This is the piece of a quadcopter that meets the ground, on grass and gravel. Take the centre of the leg's end face as datum. The ground is 9.25 mm straight below it. The leg rises from there, leaning 29° from the vertical toward the body. Its end is round, 11.8 mm across and slightly wider further up, with a flat 4.9 mm from the axis on the body side, over the last 4 mm. A 2.9 x 9.5 mm thread-forming screw with a 5.5 mm head goes up the leg's axis into a pilot 9 mm deep. The foot must not turn on the leg, and an owner must be able to change it with a screwdriver. A hard landing brings 90 N upward, a knock 35 N sideways toward the body. Nothing else is near it. 120,000 a year.

Grass calls for width, so the foot is a shallow dome 52 mm across, with a rounded rim that slides over stalks instead of digging in. It is hollow, with a 1.5 mm wall in the dome, to save weight at the end of the leg. The rim is thicker: 3.3 mm toward the body, and nearly 5 mm on the far side, where the hollow must lean inward with the leg to leave the mould. That side sets the cooling time and may show sink marks.

The socket follows the leg's lean and takes its last 6 mm, with 0.2 mm of play on the diameter. Its collar stands about 2 mm above the dome. A key against the leg's flat stops the foot from turning. The screw's head bears under a 2 mm floor, which leaves 7.5 mm of the screw in the leg, 5.2 mm of it full thread behind the point, and keeps the head up inside the hollow.

Four ribs join the socket to the rim and end 4 mm above the ground, so that only the rim touches on a flat surface.

It is moulded in ABS. I draw socket and hollow in the same direction, along the leg, so a two-plate mould frees both without a slide, although the sole is slanted to it. The collar runs down to the level of the floor's underside, where its lower edge lies inside the dome all round. If it ended 1 mm higher, that edge would stand 0.13 mm clear of the dome on the side away from the body, a slit that would catch in the mould.

The part in build123d (millimetres):

```python
"""Foot, drawn along its leg: z is the leg's axis, z = 0 the leg's end face, -x the side toward the body, and SOLE the ground."""

import math
from functools import cache
from build123d import *

SEAM = 154  # height above the ground of the seam round the aircraft's body, from which the leg is measured
WALL = 1.5
RIB = 1.0
DRAFT = 1.0
PLAY = 0.2  # between two mouldings that fit into each other
LEG_Z = -16.5
LEG_SPLAY = 29
FOOT_TOP = 14.5
FOOT_SOCKET = 6
LEG_LENGTH = (SEAM + LEG_Z - FOOT_TOP) / math.cos(math.radians(LEG_SPLAY)) + FOOT_SOCKET
LEG_STEPS = ((42, 19.8, 18.8), (98, 16.2, 15.1), (LEG_LENGTH, 12.8, 11.8))  # end along the axis, upper and lower diameter
LEG_EDGE = 0.8  # rounds the steps and the foot's collar
LEG_FLAT = (4.9, 4)  # keys the foot
FOOT_D = 52
FOOT_RIM = 3.4  # height of the widest line
FOOT_SOLE = 48.4
FOOT_COLLAR = 15.2
FOOT_CROWN = (8.2, 12.6)  # radius and height of the dome's flat top
FOOT_RIBS = 4  # height of their edges
FOOT_FLOOR = 2


def tan(degrees):
    return math.tan(math.radians(degrees))


def peg(d, start, end, draft=DRAFT, lead=0, mouth=0):
    """A drafted round along z: diameter d at height start, growing toward height end. lead chamfers it at the start, mouth flares it at the end."""
    way, wide = math.copysign(1, end - start), d / 2 + abs(end - start) * tan(draft)
    tip = [(d / 2 - lead, start), (d / 2, start + way * lead)] if lead else [(d / 2, start)]
    root = [(wide, end - way * mouth), (wide + mouth, end)] if mouth else [(wide, end)]
    with BuildPart() as cone:
        with BuildSketch(Plane.XZ):
            Polygon((0, start), *tip, *root, (0, end), align=None)
        revolve(axis=Axis.Z)
    return cone.part


def tapered(outline, start, end, draft):
    """A drafted prism along z: the outline at height end, shrinking toward height start."""
    with BuildPart() as prism:
        with BuildSketch(Plane((0, 0, end), x_dir=(1, 0, 0), z_dir=(0, 0, start - end))):
            add(outline)
        extrude(amount=abs(start - end), taper=draft)
    return prism.part


def fin(length, thickness, start, end, draft=DRAFT / 2):
    """A drafted rib along x: length by thickness at height start, growing toward height end."""
    grow = 2 * abs(end - start) * tan(draft)
    with BuildSketch() as root:
        Rectangle(length + grow, thickness + grow)
    return tapered(root.sketch, start, end, draft)


PAST = 0.5  # how far the hollow is cut below the sole
SOLE = Plane(Pos(0, 0, FOOT_SOCKET) * Rot(0, LEG_SPLAY, 0) * Pos(0, 0, -FOOT_TOP))


def foot_dome(wall=0):
    rim, (flat, crown) = FOOT_D / 2, FOOT_CROWN
    with BuildPart() as dome:
        with BuildSketch(Plane(SOLE.origin, x_dir=SOLE.x_dir, z_dir=Plane.XZ.z_dir)):
            with BuildLine():
                if wall:
                    edge = (FOOT_SOLE / 2 - wall, FOOT_RIM)
                    Polyline((flat, crown - wall), (0, crown - wall), (0, -PAST), (FOOT_SOLE / 2 - wall, -PAST), edge)
                    Bezier(edge, (edge[0] - 0.2, FOOT_RIM + 2.6), (rim * 0.62, crown - 2.2 - wall), (flat, crown - wall))
                else:
                    Polyline((flat, crown), (0, crown), (0, 0), (FOOT_SOLE / 2, 0))
                    RadiusArc((FOOT_SOLE / 2, 0), (rim, FOOT_RIM), -4.4)
                    Bezier((rim, FOOT_RIM), (rim - 0.6, FOOT_RIM + 2.6), (rim * 0.62, crown - 2), (flat, crown))
            make_face()
        revolve(axis=Axis(SOLE.origin, SOLE.z_dir))
    return dome.part


def foot_skin():
    with BuildPart() as skin:
        add(peg(FOOT_COLLAR, 2 * FOOT_SOCKET, -FOOT_FLOOR))  # deep enough to end inside the dome all round
        split(bisect_by=SOLE.offset(FOOT_TOP), keep=Keep.BOTTOM)
        fillet(skin.faces().sort_by(Axis(SOLE.origin, SOLE.z_dir)).filter_by(GeomType.PLANE)[-1].edges(), LEG_EDGE)
        add(foot_dome())
    return skin.part


def foot_room():
    """The hollow under a foot, open in the leg's direction, less the socket's wall and four ribs."""
    with BuildPart() as ribs:
        with PolarLocations(17, 4, 45):
            add(fin(26, RIB * 0.9, -20, 12))
        split(bisect_by=SOLE.offset(FOOT_RIBS), keep=Keep.TOP)
    with BuildPart() as room:
        for z in (-1, FOOT_TOP):
            with BuildSketch(SOLE.offset(z)):
                with Locations((-z * tan(LEG_SPLAY), 0)):
                    Circle(FOOT_SOLE / 2 - WALL - 0.2 - z * tan(2 * DRAFT))
        loft(ruled=True)
        add(foot_dome(WALL), mode=Mode.INTERSECT)
        add(ribs.part, mode=Mode.SUBTRACT)
        add(peg(FOOT_COLLAR - 0.4, -FOOT_FLOOR, 2 * FOOT_SOCKET), mode=Mode.SUBTRACT)
    return room.part


def foot_socket():
    with BuildPart() as socket:
        add(peg(LEG_STEPS[-1][2] + PLAY, 0, 2 * FOOT_SOCKET, 0.6))
        with Locations((-LEG_FLAT[0] - PLAY - 2, 0, 0)):
            add(fin(4, 10, LEG_FLAT[1] - 0.3, -1), mode=Mode.SUBTRACT)
        add(peg(3.2, -FOOT_FLOOR, 0))
    return socket.part


@cache
def make_foot():
    with BuildPart() as foot:
        add(foot_skin())
        add(foot_room(), mode=Mode.SUBTRACT)
        add(foot_socket(), mode=Mode.SUBTRACT)
    return foot.part


result = make_foot()
```
